Two of these, facing each other, hold the pivot of a robot's castor beam inside a sheet-metal tub; 400 a year. Datum: ground below the pivot's middle, x away from the beam, y across, z up, mm.

- Pivot: a sleeve whose end face is at x 11.25, z 63, held by an M5 screw along x.
- Tub floor: top face z 30.1. M3 studs stand at x 27, y ±20. M3 screws come up from below at x 24.5, y ±56.
- Tub walls: inner faces y ±65.1, with M3 screws from outside at x 32, z 55 and 67.
- Castors swing in through openings up to x 20.5, beyond y ±56. The battery and wires behind must be screened from them.
- Wires cross above z 80.

A castor that strikes a sill puts an estimated 370 N along x, 1,460 N along y and at least 670 N upward on one pivot end. The tub is open to floor dust.

The pivot needs a support and the battery a screen, so one sheet does both. I make a bulkhead from wall to wall, laser-cut and bent from 1.9 mm 5052 and powder-coated.

The web is 118 mm wide and stands against the sleeve's end. It is flanged on all sides: an 11 mm lip at z 78, under the wires; a foot on the floor; and an ear along each wall. That way the push along x is not left to a flat sheet. The foot widens to 125 mm beyond the castor openings to reach the outer screws.

The ears stand 0.3 mm clear of each wall and spring across as their screws tighten. Clinched nuts give threads where no spanner reaches. The stud holes are 3.6 mm, so the bracket can settle on the sleeve before its foot is fixed.

I estimate at least 160 MPa in the strike, from 1,610 N across the 5.3 mm pivot hole in 1.9 mm sheet, against a yield of 193, with local peaks above yield at the hole. That needs a test.

The model, in CadQuery:

```python
"""Pivot bracket."""

import cadquery as cq

LEFT, RIGHT = -1, 1
SIDES = (LEFT, RIGHT)
THICK = 1.9
M3_LOOSE = 3.6
CLINCH_HOLE = 4.2
FIT_PLAY = 0.3  # a side, where one sheet piece goes into another: 0.14 for powder, the rest for the bends
RELIEF_W = 2
FLOOR_Z = 28.2
FLOOR_TOP = FLOOR_Z + THICK
WALL_OUT = 67
WALL_IN = WALL_OUT - THICK
WINDOW_L = 41
PLATE_W = 125
PLATE_SCREW_DX = 24.5
PLATE_SCREW_Y = 56
CASTOR_H = 53
ARM_H = 20
ARM_HUB_W = 18
PIVOT_Z = CASTOR_H + ARM_H / 2
BUSH_FLANGE_L = 2
END_FLOAT = 0.5
SLEEVE_L = ARM_HUB_W + 2 * BUSH_FLANGE_L + END_FLOAT
BRACKET_Z, BRACKET_LIP, BRACKET_TOE, PIVOT_HOLE = 78, 11, 32, 5.3
BRACKET_OUT = WALL_IN - FIT_PLAY
BRACKET_W = 2 * (BRACKET_OUT - 2 * THICK - RELIEF_W)
EAR_DX, EAR_Z, EAR_SCREW_DX, EAR_SCREW_Z = 38, (49.5, 72), 32, (55, 67)
FOOT_STUD_DX, FOOT_STUD_Y = 27, 20


def bracket_toe():
    """The end of the foot, in plan: it widens to take the screws that come up from below."""
    half = [(WINDOW_L / 2 - 2, BRACKET_W / 2), (WINDOW_L / 2, PLATE_W / 2), (BRACKET_TOE, PLATE_W / 2)]
    return half + [(x, -y) for x, y in half[::-1]]


web, foot = SLEEVE_L / 2, FLOOR_TOP + THICK

# lip, web and foot
bracket = (
    cq.Workplane("XZ")
    .polyline([
        (web + BRACKET_LIP, BRACKET_Z),
        (web, BRACKET_Z),
        (web, FLOOR_TOP),
        (WINDOW_L / 2, FLOOR_TOP),
        (WINDOW_L / 2, foot),
        (web + THICK, foot),
        (web + THICK, BRACKET_Z - THICK),
        (web + BRACKET_LIP, BRACKET_Z - THICK),
    ])
    .close()
    .extrude(BRACKET_W / 2, both=True)
    .edges("|Y").edges(">>X[1]").fillet(THICK)  # inside of the bends
    .edges("|Y").edges("<X").fillet(2 * THICK)  # outside of the bends
)
toe = (
    cq.Workplane("XY", origin=(0, 0, FLOOR_TOP))
    .polyline(bracket_toe())
    .close()
    .extrude(THICK)
    .edges("|Z").edges(">>X[1]").fillet(1)
    .edges("|Z").edges(">X").fillet(2)
)

# ears
ears = (
    cq.Workplane("XY", origin=(0, 0, EAR_Z[0]))
    .polyline([
        (EAR_DX, BRACKET_OUT),
        (web, BRACKET_OUT),
        (web, -BRACKET_OUT),
        (EAR_DX, -BRACKET_OUT),
        (EAR_DX, -BRACKET_OUT + THICK),
        (web + THICK, -BRACKET_OUT + THICK),
        (web + THICK, BRACKET_OUT - THICK),
        (EAR_DX, BRACKET_OUT - THICK),
    ])
    .close()
    .extrude(EAR_Z[1] - EAR_Z[0])
    .edges("|Z").edges(">>X[1]").fillet(THICK)
    .edges("|Z").edges("<X").fillet(2 * THICK)
)
bracket = bracket.union(toe).union(ears)

# pivot, clinch and stud holes
bracket = (
    bracket
    .copyWorkplane(cq.Workplane("ZY", origin=(web, 0, PIVOT_Z)))
    .hole(PIVOT_HOLE, THICK)
    .copyWorkplane(cq.Workplane("XY", origin=(0, 0, foot)))
    .pushPoints([(PLATE_SCREW_DX, s * PLATE_SCREW_Y) for s in SIDES])
    .hole(CLINCH_HOLE, THICK)
    .copyWorkplane(cq.Workplane("XZ", origin=(0, -BRACKET_OUT, 0)))
    .pushPoints([(EAR_SCREW_DX, z) for z in EAR_SCREW_Z])
    .hole(CLINCH_HOLE)
    .copyWorkplane(cq.Workplane("XY", origin=(0, 0, foot)))
    .pushPoints([(FOOT_STUD_DX, s * FOOT_STUD_Y) for s in SIDES])
    .hole(M3_LOOSE, THICK)
)

result = bracket
```
